This pinion takes the drive off a small servo motor. The motor gives 3.7 mN m stalled and runs at 16,000 rpm.

Measure from the motor's face. The shaft is 1.5 mm h6 and ends 3.5 mm up; a fixed bush round it ends at 1 mm. The driven wheel is plastic: 51 teeth, module 0.3, 20°, 15.66 mm over the tips, 9.15 mm from the shaft, from 2.1 to 3.2 mm up. Its tooth thickness will follow yours. The ratio must be 5.1:1. The pinion turns in a round chamber 4.3 mm wide that ends at 3.9 mm.

It must hold on the plain shaft with no key and no glue. Our finest hob is module 0.3. Greased, warm from the motor; 60,000 a year.

A ratio of 5.1 against 51 teeth gives ten teeth. With so few, the root is only about 2.5 mm across, which leaves 0.5 mm of wall round the shaft. Plastic that thin would creep and let go, so the pinion is free-cutting brass: turned, broached and hobbed.

The bore is broached to 1.48 H7, which is 0.004 to 0.02 mm tight on the shaft. At the loose end, about 90 MPa over the 2 mm length with a friction of 0.1 grips with some 60 N mm, far above the motor's 3.7. At the tight end the thin hub yields by about 1%, which brass bears.

The teeth are 0.56 mm thick on the pitch circle, with rounded roots. The tips, at 3.84 mm, clear the chamber by 0.23 mm. The pinion covers 1.5 to 3.5 mm, so it overlaps the wheel at both faces and stays 0.5 mm off the bush. Its top corners are chamfered 0.2 mm.

The part in CadQuery (millimetres):

```python
"""Motor pinion. Brass, pressed on the motor shaft; z = 0 is its lower end, 1.5 above the motor's face"""

import math
import cadquery as cq

TIP_ROOM = 0.25  # between tip and root, in modules
PIN_CENTRES = 9.15
MODULE, PINION_TEETH = 0.3, 10
PINION_TIP, WHEEL_TIP = 3.84, 15.66
THICKNESS = 0.56
PRESSURE_ANGLE = 20
PINION_Z = (22.1, 24.1)  # bottom and top, from the servo's base; the motor's face is at 20.6
SHAFT_D = 1.5
PINION_BORE, PINION_CHAMFER = SHAFT_D - 0.02, 0.2  # broached to H7, a press fit on the h6 shaft


def polar(r, angle):
    return (r * math.cos(angle), r * math.sin(angle))


def involute(angle):
    return math.tan(angle) - angle


def teeth(module, count, tip, root, thickness, turn):
    """Involute teeth between two radii, with fully rounded roots; one tooth lies on +x, or that many pitches on."""
    alpha, pitch = math.radians(PRESSURE_ANGLE), 2 * math.pi / count
    base, foot = module * count / 2 * math.cos(alpha), root

    def roll(r):
        return math.acos(min(base / r, 1))

    def half_angle(r):
        return thickness / (module * count) + involute(alpha) - involute(roll(r))

    # The foot of the flank is where the root's arc runs into it without a corner.
    for _ in range(30):
        gap = pitch / 2 - half_angle(foot)
        foot = (foot + root / (math.cos(gap) - math.sin(gap) * math.tan((math.pi / 2 - gap - roll(foot)) / 2))) / 2

    radii = [foot + (tip - foot) * (k / 6) ** 1.5 for k in range(7)]
    profile = cq.Workplane("XY").moveTo(*polar(foot, turn * pitch - half_angle(foot)))
    for k in range(count):
        middle = (k + turn) * pitch
        rising = [polar(r, middle - half_angle(r)) for r in radii]
        falling = [polar(r, middle + half_angle(r)) for r in reversed(radii)]
        profile = (
            profile.spline(rising[1:], includeCurrent=True)
            .threePointArc(polar(tip, middle), falling[0])
            .spline(falling[1:], includeCurrent=True)
            .threePointArc(polar(root, middle + pitch / 2), polar(foot, middle + pitch - half_angle(foot)))
        )
    return profile.close()


height, tip = PINION_Z[1] - PINION_Z[0], PINION_TIP / 2
root = PIN_CENTRES - WHEEL_TIP / 2 - TIP_ROOM * MODULE
chamfer = (
    cq.Workplane("XZ")
    .polyline([(tip - PINION_CHAMFER, height), (tip + PINION_CHAMFER, height - 2 * PINION_CHAMFER), (tip + PINION_CHAMFER, height)])
    .close()
    .revolve(360, (0, 0, 0), (0, 1, 0))
)
bore = cq.Workplane("XY").circle(PINION_BORE / 2).extrude(height)
pinion = teeth(MODULE, PINION_TEETH, tip, root, THICKNESS, 0).extrude(height).cut(chamfer).cut(bore)

result = pinion
```
